We need a carrier under the steel deck of a pallet-wrapping robot. It holds the mains charger and guides the bumper. x is from the centreline, y rearward from the chassis datum, z from the floor.

- Deck underside z 265; over y 66 to 208 a fork pocket comes down to z 223. Side plates' inner faces x ±374. Nothing below z 20.
- Two 12 mm bumper rods run along y at x ±270, z 52. Each carries an 18.5 mm clip that must be stopped at y -75; the pair can push with 430 N.
- Their rear ball bushings are 21 mm across. The flanges seat at y 183, with M4 screws 16 mm either side. A switch sits above each, at z 80, on M4 screws 14 mm either side.
- Charger 240 x 96 x 70 mm, 1.8 kg, M4 screws at x -16 and 236, y 6. Earth screw M5.
- A cable enters in front at x 0, z 215, in a grommet for a 16 mm hole.

Dry indoor use, 300 a year.

One folded sheet can be charger tray, bumper guide and bumper stop at once. I use 5 mm S235, laser-cut and folded to a channel 748 mm long, which fills the space between the side plates and can be welded to them and to the deck.

The front wall is 240 mm high and reaches the deck. The rear wall is 198 mm and ends under the fork pocket. The floor lies 25 mm above the ground.

In the front wall the rods pass through 14 mm holes. These clear the 12 mm rod but catch the 18.5 mm clip, so the wall is the end stop and no extra piece is needed. The rear wall has 22 mm holes for the bushings. A bushing has 0.5 mm of room all round in its hole, so its M4 flange screws set its place. The 22 mm holes and these M4 holes are drilled after folding, since the folds would otherwise shift them out of line with the front guides.

The 5 mm sheet takes the M4 and M5 threads directly.

The model, in CadQuery:

```python
"""Belly. The solid's z is counted from the sheet's underside, 25 above the floor; the constants named _Z are counted from the floor. x and y are the robot's."""

import cadquery as cq

DECK_Z = 265
HALF_W = 374
POCKET_H = 42
BELLY_FRONT, BELLY_REAR, BELLY_Z, BELLY_T = -75, 183, 25, 5
HATCH_AT = (135, 6)
CHARGER_X = 110
TILLER_CABLE_Z = 215
EARTH_AT = (-215, 54)
ROD_D = 12
ROD_X = 270
ROD_Z = 52
BALL_BUSH = (21, 30)
BALL_BUSH_SCREWS = (-16, 16)
BUMPER_SENSOR_Z = ROD_Z + 28
UNIT_EAR, CHARGER = 6, (240, 96, 70)
SENSOR_HOLES = (-14, 14)


def channel(front, rear, legs, t, radius):
    """The section of a U whose floor lies on z = 0; legs are the outside heights at the front and the rear."""
    corner = radius + t
    return (
        cq.Workplane("YZ")
        .moveTo(front, legs[0])
        .lineTo(front, corner)
        .tangentArcPoint((corner, -corner))
        .lineTo(rear - corner, 0)
        .tangentArcPoint((corner, corner))
        .lineTo(rear, legs[1])
        .lineTo(rear - t, legs[1])
        .lineTo(rear - t, corner)
        .tangentArcPoint((-radius, -radius))
        .lineTo(front + corner, t)
        .tangentArcPoint((-radius, radius))
        .lineTo(front + t, legs[0])
        .close()
    )


taps = [(CHARGER_X + side * (CHARGER[0] / 2 + UNIT_EAR), HATCH_AT[1]) for side in (1, -1)]
rods = [(side * ROD_X, ROD_Z - BELLY_Z) for side in (1, -1)]
bush_screws = [(x + step, z) for x, z in rods for step in BALL_BUSH_SCREWS]
sensor_screws = [(x + step, BUMPER_SENSOR_Z - BELLY_Z) for x, _ in rods for step in SENSOR_HOLES]

front_holes = (
    cq.Workplane("XZ", origin=(0, BELLY_FRONT, 0))
    .pushPoints(rods)
    .circle((ROD_D + 2) / 2)
    .pushPoints([(0, TILLER_CABLE_Z - BELLY_Z)])
    .circle(16 / 2)
    .extrude(-BELLY_T)
)
rear_holes = (
    cq.Workplane("XZ", origin=(0, BELLY_REAR, 0))
    .pushPoints(rods)
    .circle((BALL_BUSH[0] + 1) / 2)
    .pushPoints(bush_screws + sensor_screws)
    .circle(4 / 2)
    .extrude(BELLY_T)
)
floor_holes = (
    cq.Workplane("XY")
    .pushPoints(taps)
    .circle(4 / 2)
    .pushPoints([EARTH_AT])
    .circle(5 / 2)
    .extrude(BELLY_T)
)

result = (
    channel(BELLY_FRONT, BELLY_REAR, (DECK_Z - BELLY_Z, DECK_Z - POCKET_H - BELLY_Z), BELLY_T, 5)
    .extrude(HALF_W, both=True)
    .cut(front_holes)
    .cut(rear_holes)
    .cut(floor_holes)
)
```
